Design the guide that leads tank and battery through the drone's frame and keeps spilled spray off the wiring on either side. Datum: aircraft centre, +x forward, z = 0 on the upper deck.

- Opening through both decks, 56 mm deep overall: x -178.6 to 89.6, y ±98.6, corners R8.6.
- Tank sump, lowered from above: x -64 to 84, y ±93; 0.8 mm play.
- Battery, raised from below: x -174 to -73, y ±94; 0.3 mm play. Its back has a groove 6 wide and 7 deep at y 40; a reversed pack must not enter.
- M4 screws into the frame: x 10 and -124, y ±107.
- Screw heads of a power socket at x -190, y ±22 need cover from spills. The pack's head stands 74 mm above the deck in front of them.

A hand pushing the pack fully home stops against the lower rear edge, which must hang 64 mm down; allow 100 N. 2,000 a year.

Spray chemicals and sliding contact point to PP, and the many ribs to injection moulding. It is one box with two wells, hung in the opening by a lip 2 mm thick. The partition between the wells is 2 mm thick at the deck and, with draft on both sides, 3.3 mm at the foot. The walls are 1.8 mm with 0.6° of draft. The box reaches 64 mm down, 8 mm past the lower deck, so drips fall clear of the frame.

Full walls close to the pack would scrape and trap dirt. Eight thin ribs guide the battery and eight the sump. They reach the stated play only at the foot, and the gap widens above, because they too need draft. The last 12 mm at the top leads the sump in.

A further rib reaches 6 mm into the battery's groove. On a reversed pack the groove is on the other side, and the rib stops it at the foot.

Behind the battery a hollow backrest rises 74 mm and covers the socket's screws. It is open below, so the mould can form it with the wells. Tabs on the lip take the four screws.

The part in CadQuery (millimetres):

```python
"""Bay liner. Guides tank and battery through the frame and keeps liquid off the leads; z = 0 is the upper deck."""

import math
import cadquery as cq

SIDES = (-1, 1)  # right, left
CLEAR = {3: 3.4, 4: 4.5, 5: 5.5, 6: 6.6}  # clearance holes
RAIL_Y = 116
RAIL_LINE = 9
BUTTON_X = (10, -124)  # the screws beside the sump, beside the battery
BAY_ENDS, BAY_HALF, BAY_R, BAY_SPLIT = (-178, 89), 98, 8, -68
LINER_WALL = 1.8
LINER_DEPTH = 64
LINER_LIP = 4
LINER_LIP_T = 2
GUIDE_T, GUIDE_LEAD_IN, GUIDE_DRAFT = 1.2, 12, 0.55  # ribs in the liner
BATTERY_GUIDES, BATTERY_PLAY, SUMP_GUIDES, SUMP_PLAY = ((-160, -87), (-70, 70)), 0.3, ((-44, 66), (-60, 60)), 0.8  # along the sides, across the ends
KEY_Y = 40
KEY_DEPTH = 7
BACKREST, BACKREST_R = ((0, -199, -177, 94), (50, -198, -178, 93), (74, -185, -178.5, 87)), 3  # behind the battery's head: height, back, front, half width
SUMP_X = (-64, 84)
SUMP_HALF = 93
BATTERY_X = (-174, -73)
BATTERY_HALF = 94


def rounded(ends, half, radius, grow=0.0, z=0.0):
    outline = (
        cq.Sketch()
        .rect(ends[1] - ends[0] + 2 * grow, 2 * (half + grow))
        .vertices()
        .fillet(radius + grow)
    )
    return outline.moved(cq.Location(cq.Vector(sum(ends) / 2, 0, z)))


BUTTONS = [(x, side * (RAIL_Y - RAIL_LINE)) for x in BUTTON_X for side in SIDES]
WELLS = ((BAY_ENDS[0] + LINER_WALL, BAY_SPLIT - 1), (BAY_SPLIT + 1, BAY_ENDS[1] - LINER_WALL))  # the battery's, the sump's
DRAFT_IN = -LINER_DEPTH * math.tan(math.radians(0.6))  # growth of an outline from the deck to the liner's foot


def liner_wells():
    """The two wells, each with a lead-in at the top."""
    wells = cq.Workplane("XY")
    lead_in = LINER_LIP_T * math.tan(math.radians(15))
    for ends in WELLS:
        sections = [
            rounded(ends, BAY_HALF - LINER_WALL, BAY_R - LINER_WALL, grow, z)
            for z, grow in ((-LINER_DEPTH, DRAFT_IN), (0, 0), (LINER_LIP_T, lead_in))
        ]
        wells = wells.add(cq.Workplane("XY").placeSketch(*sections).loft(ruled=True))
    return wells


def backrest(inset=0):
    """Stands behind the battery's head, and sheds spills off the socket's screws; with inset, its hollow, which is open below."""
    sections = [
        rounded((back, front), half, BACKREST_R, -inset, min(z, BACKREST[-1][0] - inset))
        for z, back, front, half in BACKREST
    ]
    return cq.Workplane("XY").placeSketch(*sections).loft(ruled=True)


def guide_rib(reach):
    """Stands on a wall at y = 0, and reaches so far toward +y at the liner's foot."""
    lean = math.tan(math.radians(GUIDE_DRAFT))
    sections = []
    for depth, out in ((LINER_DEPTH, reach), (GUIDE_LEAD_IN, reach - (LINER_DEPTH - GUIDE_LEAD_IN) * lean), (0, max(reach - 3.5, -0.2))):
        section = cq.Sketch().rect(GUIDE_T + 2 * depth * lean, out + 0.6)
        sections.append(section.moved(cq.Location(cq.Vector(0, (out - 0.6) / 2, -depth))))
    return cq.Workplane("XY").placeSketch(*sections).loft(ruled=True)


def guide_ribs():
    """Eight ribs round the battery, eight round the sump, and the battery's key."""
    wall = BAY_HALF - LINER_WALL
    places = []  # reach, x, y, angle
    for well, ends, half, (xs, ys), play in zip(WELLS, (BATTERY_X, SUMP_X), (BATTERY_HALF, SUMP_HALF), (BATTERY_GUIDES, SUMP_GUIDES), (BATTERY_PLAY, SUMP_PLAY)):
        places += [(wall - half - play, x, side * wall, 90 + 90 * side) for x in xs for side in SIDES]
        for x, end, angle in zip(well, ends, (-90, 90)):
            places += [(abs(x - end) - play, x, y, angle) for y in ys]
    places.append((BATTERY_X[0] - WELLS[0][0] + KEY_DEPTH - 1, WELLS[0][0], KEY_Y, -90))

    ribs = cq.Workplane("XY")
    for reach, x, y, angle in places:
        ribs = ribs.add(guide_rib(reach).rotate((0, 0, 0), (0, 0, 1), angle).translate((x, y, 0)))
    return ribs


body = (
    cq.Workplane("XY")
    .placeSketch(
        rounded(BAY_ENDS, BAY_HALF, BAY_R, DRAFT_IN, -LINER_DEPTH),
        rounded(BAY_ENDS, BAY_HALF, BAY_R),
    )
    .loft(ruled=True)
)
lip = cq.Workplane("XY").placeSketch(rounded(BAY_ENDS, BAY_HALF, BAY_R, LINER_LIP)).extrude(LINER_LIP_T)
for x in BUTTON_X:
    lip = lip.union(
        cq.Workplane("XY")
        .center(x, 0)
        .slot2D(2 * (RAIL_Y - RAIL_LINE) + 15, 15, 90)
        .extrude(LINER_LIP_T)
    )

liner = body.union(lip).union(backrest()).cut(backrest(LINER_WALL))
for well in liner_wells().vals():
    liner = liner.cut(cq.Workplane(obj=well))
for rib in guide_ribs().vals():
    liner = liner.union(cq.Workplane(obj=rib))
liner = liner.cut(
    cq.Workplane("XY").pushPoints(BUTTONS).circle(CLEAR[4] / 2).extrude(LINER_LIP_T)
)

result = liner
```
